This is the underside of a 15 g toy quadcopter, 100,000 a year: it closes an X-shaped board (waist 20.2 mm, arm ends 9.2 mm) from below, houses the cell and takes landings. From the board's underside and centre, it holds a 16 × 20 × 7.5 mm cell (20 mm sideways), centred 0.3 mm ahead, base 8.9 mm down, and four 6 mm motors on the diagonals at 23 mm, bases 7 mm down, each with two 0.45 mm leads rising inboard and a 20 N downward push. It must hook over the upper housing's catches (3.3 mm wide, reaching 5.1 mm outward of each motor axis, tops 2 mm up), pass 1.2 × 4 mm screws at 15.3 mm that reach 3.4 mm up, and clear a charging socket 4.25 mm wide (7.65 mm at its ears) and 3.4 mm deep, its mouth 12.3 mm behind centre.

The hooks have to stretch over fixed catches and the feet take every landing, so I choose PP, injection moulded. Each hook is a loop 0.75 mm thick whose bar catches about 0.4 mm, with 0.2 mm of play. Cavity steel reaches each bar through a window below it, so the tool needs no slides.

The cell lies in a 16.5 × 20.5 mm bay with 0.8 mm walls and a 0.9 mm floor. Each motor stands in a cage of four legs that grips at 5.92 mm and runs on 0.5 mm below the belly as feet. Notches 1.3 mm wide let the leads up.

The cage floor lies 0.3 mm under the motor: two crossed ribs, at least 1.8 mm wide and 1.1 mm thick, over a 5 mm span. With 10 N spread on each, the stress is (10 × 5 / 8) / (1.8 × 1.1² / 6) = 17 MPa, which PP bears briefly.

The screw heads seat 0.6 mm under the board, which gives the reach asked for.

The model, in CadQuery:

```python
"""Lower shell. X to the nose, Y to the left; z is from the floor under its feet, so the board's underside lies at 10.3."""

from math import cos, radians, sin, tan
import cadquery as cq

ARM = 23  # centre to each rotor
WAIST = 10.1  # centre to each hollow flank
FLANK_R = 15
FLANK_CENTRE = WAIST + FLANK_R
POD_R = 4.6
DRAFT = 1.5
SHUT_OFF = 2.2  # where steel shuts on steel
PART_ROOM = 0.35  # between this shell and the charging socket
CELL = (16, 20, 7.5)  # over all
CELL_X = 0.3
CELL_PLAY = 0.25  # each side
SWELL = 0.7  # free over the taped pouch
TAPE_T = 0.1
GROUND_GAP = 0.5  # under the belly
BELLY_FLOOR = 0.9
UNDER_PARTS_H = 0.6  # tallest part on the board over the cell
CELL_Z = GROUND_GAP + BELLY_FLOOR
BOARD_Z = CELL_Z + CELL[2] + TAPE_T + SWELL + UNDER_PARTS_H
BOARD_T = 0.8
DECK = BOARD_Z + BOARD_T
CAP_SHOULDER_Z = DECK + 3.9
SCREW_AT = 15.3  # along each arm
SCREW_HOLE_D = 1.5
MOTOR_D = 6
MOTOR_L = 12
MOTOR_TOP = CAP_SHOULDER_Z + 0.3  # the can seats in its cap
MOTOR_Z = MOTOR_TOP - MOTOR_L
CATCH_H = 1.2
LOWER_WALL = 0.8
TRAY_Z = BOARD_Z - 2.2
TRAY_EDGE_R = 1
BAY = (CELL[0] + 2 * CELL_PLAY, CELL[1] + 2 * CELL_PLAY)
BAY_DRAFT = 0.6
BAY_CORNER_R = 0.6
BAY_EDGE_R = 0.3
CRADLE_END = 11.9  # round the charging socket, from the centre
CRADLE_WALL = 1
LEG_W = 1.8  # at the floor
LEG_R = 3.8  # inner and outer legs
SIDE_LEG_R = 4.5
FOOT_R = 0.4
CAGE_D = 5.92  # grips the motor can
CAGE_GRIP_H = 2.5
CAGE_Z = MOTOR_Z - 0.3  # its floor
CAGE_FLOOR = 1.1
FOOT_INNER_R = 2.5  # the legs run on below that floor as feet
LEAD_ANGLE = 45  # each side of the arm, amid a window of the cage
LEAD_NOTCH = (1.3, 24)  # width, degrees between its round ends
LOOP_R = (4.7, 5.45)
LOOP_W = 6.6
LOOP_WINDOW_W = 4.2
LOOP_TOP = DECK + 2.6
LOOP_CORNER_R = 0.9
LOOP_EDGE_R = 0.3
LOOP_LEAD_IN = 0.45
CATCH_PLAY = 0.2
LOOP_BAR_Z = DECK + CATCH_H + CATCH_PLAY
SCREW_SEAT_Z = BOARD_Z - 0.6
COUNTERBORE_D = 2.6
SOCKET_X = -12.3  # its mouth, just proud of the cradle so that a plug's grip passes
SOCKET = (4.2, 4.25, 3.4)
SOCKET_EARS = (2.8, 7.65, 1.4)


def lean(height, angle=DRAFT):
    return height * tan(radians(angle))


def arms(part, at=ARM, start_angle=45):
    """A copy of the part on each arm, with its X pointing outward."""
    shape = part.val()
    return cq.Workplane().polarArray(at, start_angle, 360, 4).eachpoint(lambda place: shape.moved(place))


def outline_of(points):
    """A sketch of the closed outline through the points."""
    return cq.Sketch().face(cq.Wire.makePolygon([cq.Vector(*point) for point in points], close=True))


def cone(bottom_r, top_r, z, height):
    return cq.Workplane(obj=cq.Solid.makeCone(bottom_r, top_r, height, cq.Vector(0, 0, z)))


def turned(points, rounds=()):
    """A solid of revolution about Z through (r, z) points; rounds: (index of a corner, radius)."""
    profile = outline_of(points)
    for corner, radius in rounds:
        profile = profile.vertices(cq.selectors.NearestToPointSelector((*points[corner], 0))).fillet(radius).reset()
    return cq.Workplane("XZ").placeSketch(profile).revolve(360, (0, 0, 0), (0, 1, 0))


def tray(inset=0.0):
    """The shallow X under the board with its four pod rings; with an inset, the room inside it."""
    low, edge = TRAY_Z + inset, TRAY_EDGE_R - inset
    slant = lean(BOARD_Z - low)
    flank = turned([(0, low - 1), (FLANK_R + 2.5, low - 1), (FLANK_R + 2.5, low), (FLANK_R + inset + slant, low), (FLANK_R + inset, BOARD_Z), (0, BOARD_Z)], [(3, edge)])
    ring = turned([(0, low), (POD_R - inset - slant, low), (POD_R - inset, BOARD_Z), (0, BOARD_Z)], [(1, edge * 0.6)])
    return (
        cq.Workplane(origin=(0, 0, low))
        .circle(ARM - 2.6)
        .extrude(BOARD_Z - low)
        .cut(arms(flank, FLANK_CENTRE, start_angle=0))
        .union(arms(ring))
    )


def belly(wall=0.0, floor=0.0):
    """The cell bay, from its floor to the board; with a wall and a floor, the belly round it."""
    outline = cq.Sketch().rect(BAY[0] + 2 * wall, BAY[1] + 2 * wall).vertices().fillet(BAY_CORNER_R + wall).reset()
    return (
        cq.Workplane(origin=(CELL_X, 0, CELL_Z - floor))
        .placeSketch(outline)
        .extrude(BOARD_Z - CELL_Z + floor, taper=-BAY_DRAFT)
        .faces("<Z")
        .edges()
        .fillet(BAY_EDGE_R + wall)
    )


def cradle():
    """Stands out from the belly's tail wall, round the charging socket."""
    floor = BOARD_Z - SOCKET[2] - PART_ROOM - CRADLE_WALL
    return (
        cq.Workplane(origin=(-CRADLE_END, 0, floor))
        .rect(SOCKET[0], SOCKET[1] + 2 * (PART_ROOM + CRADLE_WALL), centered=(False, True))
        .extrude(TRAY_Z + LOWER_WALL - floor, taper=-DRAFT)
        .faces("<Z")
        .edges("|X")
        .fillet(FOOT_R)
    )


def cage_windows():
    """The four windows between a cage's legs, formed by the cavity."""
    return cq.Workplane().rarray(LEG_W + 4, LEG_W + 4, 2, 2).rect(4, 4).extrude(TRAY_Z, taper=SHUT_OFF)


def window_outline():
    half = LOOP_WINDOW_W / 2
    wide = half + lean(LOOP_BAR_Z - TRAY_Z + 1, SHUT_OFF)
    return cq.Workplane("YZ").polyline([(-wide, TRAY_Z - 1), (wide, TRAY_Z - 1), (half, LOOP_BAR_Z), (-half, LOOP_BAR_Z)]).close()


def loop_window():
    """The opening under a snap loop's bar, formed by the cavity; an LED on the board shines through it."""
    top, floor = LOOP_BAR_Z, TRAY_Z + LOWER_WALL
    ring = turned([(LEG_R + 0.05, TRAY_Z - 1), (LOOP_R[1] + 1, TRAY_Z - 1), (LOOP_R[1] + 0.2, top), (LOOP_R[0] - 0.2, top), (LEG_R + 0.05, floor)])
    return window_outline().extrude(LOOP_R[1] + 2).intersect(ring)


def lower_pod():
    """Legs and snap loop of one pod, before the loop's window is cut; X points outward."""
    inner, outer = LOOP_R
    sleeve = turned([(POD_R - 0.5, TRAY_Z), (outer - 0.25, TRAY_Z), (outer, BOARD_Z), (outer - lean(LOOP_TOP - BOARD_Z, 0.7), LOOP_TOP), (inner + LOOP_LEAD_IN - 0.1, LOOP_TOP),
                     (inner, LOOP_TOP - 0.6), (inner - lean(LOOP_TOP - BOARD_Z, 0.7), BOARD_Z), (POD_R - 0.5, BOARD_Z)], [(1, 0.5), (3, LOOP_EDGE_R)])
    half = LOOP_W / 2
    side = [(half - lean(BOARD_Z - TRAY_Z), TRAY_Z), (half, BOARD_Z), (half - lean(LOOP_TOP - BOARD_Z), LOOP_TOP)]
    outline = outline_of([*side, *((-y, z) for y, z in reversed(side))]).vertices(">Y").fillet(LOOP_CORNER_R).reset()
    loop = cq.Workplane("YZ").placeSketch(outline).extrude(outer + 1).intersect(sleeve)
    side_legs = (
        cq.Workplane(origin=(0, 0, TRAY_Z + 0.5))
        .slot2D(2 * SIDE_LEG_R, LEG_W + 0.2, 90)
        .extrude(-TRAY_Z - 0.5, taper=1)
        .faces("<Z")
        .edges()
        .fillet(FOOT_R)
    )
    return (
        turned([(0, 0), (LEG_R - lean(TRAY_Z, 0.7), 0), (LEG_R, TRAY_Z + 0.3), (0, TRAY_Z + 0.3)], [(1, FOOT_R)])
        .cut(cage_windows())
        .union(side_legs)
        .cut(turned([(0, 0), (FOOT_INNER_R + lean(CAGE_Z, 3), 0), (FOOT_INNER_R, CAGE_Z - CAGE_FLOOR), (0, CAGE_Z - CAGE_FLOOR)], [(2, FOOT_R)]))
        .union(loop)
    )


def lower_outside():
    return tray().union(belly(LOWER_WALL, BELLY_FLOOR)).union(cradle()).union(arms(lower_pod()))


def lead_notch():
    """A curved slot about Z, amid +X."""
    middle, half_w, half = MOTOR_D / 2, LEAD_NOTCH[0] / 2, radians(LEAD_NOTCH[1] / 2)
    inner, outer = middle - half_w, middle + half_w
    tip = (middle * cos(half) - half_w * sin(half), middle * sin(half) + half_w * cos(half))
    return (
        cq.Workplane(origin=(0, 0, TRAY_Z))
        .moveTo(outer * cos(half), -outer * sin(half))
        .threePointArc((outer, 0), (outer * cos(half), outer * sin(half)))
        .threePointArc(tip, (inner * cos(half), inner * sin(half)))
        .threePointArc((inner, 0), (inner * cos(half), -inner * sin(half)))
        .threePointArc((tip[0], -tip[1]), (outer * cos(half), -outer * sin(half)))
        .close()
        .extrude(LOWER_WALL + 0.15, taper=-3)
    )


def lower_room():
    """All that the core forms in the lower shell."""
    grip, entry = CAGE_D / 2, MOTOR_D / 2 + 0.1
    seat = turned([(0, CAGE_Z), (grip, CAGE_Z), (grip, MOTOR_Z + CAGE_GRIP_H), (entry, MOTOR_Z + CAGE_GRIP_H + 0.25), (entry + lean(2, 1), TRAY_Z + 0.4), (entry + 0.3, TRAY_Z + LOWER_WALL + 0.1), (0, TRAY_Z + LOWER_WALL + 0.1)])
    boss_r = COUNTERBORE_D / 2 + LOWER_WALL
    rib = cq.Workplane(origin=(0, 0, BOARD_Z)).rect(2.4, 7).extrude(TRAY_Z - BOARD_Z, taper=-1)
    boss = cone(boss_r + lean(BOARD_Z - TRAY_Z, 1), boss_r, TRAY_Z, BOARD_Z - TRAY_Z).union(rib)
    screw_hole = cq.Workplane(origin=(0, 0, SCREW_SEAT_Z)).circle(SCREW_HOLE_D / 2).extrude(BOARD_Z - SCREW_SEAT_Z)
    # the ring is open under the loop
    mouth = cone(POD_R - 0.35, POD_R - 0.3, TRAY_Z + LOWER_WALL, BOARD_Z - TRAY_Z - LOWER_WALL).intersect(window_outline().extrude(POD_R))
    room = (
        tray(LOWER_WALL)
        .union(belly())
        .cut(arms(boss, SCREW_AT))
        .union(arms(screw_hole, SCREW_AT))
        .union(arms(seat))
        .union(arms(mouth))
    )
    for side in (1, -1):  # the two inner windows run on through the tray's floor, for the motor's leads
        room = room.union(arms(lead_notch().rotate((0, 0, 0), (0, 0, 1), 180 + side * LEAD_ANGLE)))
    for (_, width, depth), gap in ((SOCKET, PART_ROOM), (SOCKET_EARS, 0.2)):  # room for the charging socket, and for its ears with their solder
        room = room.union(
            cq.Workplane(origin=(SOCKET_X, 0, BOARD_Z - depth - gap))
            .rect(SOCKET[0] + 0.5, width + 2 * PART_ROOM, centered=(False, True))
            .extrude(depth + gap, taper=-SHUT_OFF)
        )
    return room


def lower_openings():
    """All that the cavity's pins form in the lower shell."""
    counterbore = cone(COUNTERBORE_D / 2 + 0.03, COUNTERBORE_D / 2, TRAY_Z - 0.5, SCREW_SEAT_Z - TRAY_Z + 0.5)
    return arms(loop_window()).add(arms(counterbore, SCREW_AT))


result = lower_outside().cut(lower_room()).cut(lower_openings())
```
